This is the wearing piece of a small friction brake that steadies the hand-moved joints of a manipulator. It slides in a 14.2 mm bore whose mouth is 5 mm from the braked steel surface, and a spring pushes on its back, 10 mm inside the bore. One joint brakes on a dry ring of 235 mm diameter with 200 N; the other on a 56 mm drum that runs in bearing grease, with 1,600 N. The same piece should serve both, and 40 are needed a year.

The pad has to rub on steel both dry and in grease, and carry 1,600 N on a small face. Phenolic laminate does both without scoring the steel, and it turns cleanly from rod.

A diameter of 14 mm slides in the 14.2 mm bore. Inside its chamfer the end is 13 mm across. Once it has bedded in, these 133 mm² carry 1,600 / 133 = 12 MPa at the drum and 1.5 MPa at the ring. The end is left flat: it wears to either curve by itself, so one piece fits both joints and can go in at any angle.

The 15 mm length bridges the 5 mm gap and leaves 10 mm guided, so the pad doesn't tip when the surface drags it sideways. Chamfers of 0.5 mm keep the edges from chipping.

The model, in CadQuery:

```python
"""Brake pad."""

import cadquery as cq

d, length = 14, 15
chamfer = 0.5

result = (
    cq.Workplane("XY")
    .circle(d / 2)
    .extrude(length)
    .faces("<Z or >Z")
    .edges()
    .chamfer(chamfer)
)
```
